A navigation lidar sits on top of a driverless truck, on three M6 pillars that rise from a thin roof. One part must join the lidar to the pillars. Positions are from the lidar's axis, with the truck's rear as positive.
- Pillars: at (−18, 0), (70, −28) and (70, 28), tapped M6 at the top, Ø16.
- Lidar: 0.53 kg, with a flat foot 72 x 72 mm and 8 mm thick. Four M4 screws go down through it at ±29 mm both ways.
- The foot must sit flat, because any tilt shows as a position error across the hall.
- A cowl surrounds the part. Its walls lean inward, and level with the underside of the lidar's foot they stand 64 mm to each side of the axis. The lidar's 6 mm lead passes 105 mm behind the axis.
- Indoor use with vibration from floor joints. One per truck, 120 a year.

Three pillars always touch a flat plate, so it cannot rock, and the lidar's level depends only on the pillars' lengths and the roof under them.

The front pillar stands under the lidar's foot. An ordinary screw head there would lift it, so all three M6 holes are countersunk and the top stays flush. The plate is 6 mm thick: enough to sink the heads and still leave metal under them, and 1.5 diameters of thread for the lidar's M4 screws.

The outline is 120 x 84 mm, from 36 mm ahead of the axis to 84 mm behind. The front edge matches the foot, the rear reaches 14 mm past the axes of the two back pillars, and the lead passes clear behind.

Aluminium 6061-T6 keeps weight low at the truck's highest point. Laser cutting leaves the sheet's own flat face as the seat; the holes are then tapped and countersunk, and the plate stays bare.

The part in CadQuery (millimetres):

```python
"""Lidar plate. x runs toward the truck's rear from a point 40 mm ahead of the lidar's axis; z = 0 is the top face, on which the lidar stands."""

import cadquery as cq

CLEAR = {3: 3.4, 4: 4.5, 5: 5.5, 6: 6.6, 8: 9, 10: 11, 12: 13.5}
LIDAR_X = 40
LIDAR_SCREWS = [(-29, -29), (29, 29), (-29, 29), (29, -29)]
LEVEL_T = 6
PILLARS = [(22, 0), (110, -28), (110, 28)]

plate = (
    cq.Workplane("XY")
    .box(120, 84, LEVEL_T, centered=(False, True, False))
    .translate((4, 0, -LEVEL_T))
    .edges("|Z")
    .fillet(5)
)
plate = (
    plate.faces(">Z")
    .workplane(origin=(LIDAR_X, 0, 0))
    .pushPoints(LIDAR_SCREWS)
    .hole(4)
)
plate = (
    plate.faces(">Z")
    .workplane(origin=(0, 0, 0))
    .pushPoints(PILLARS)
    .cskHole(CLEAR[6], 2 * 6.72, 90)
)

result = plate
```
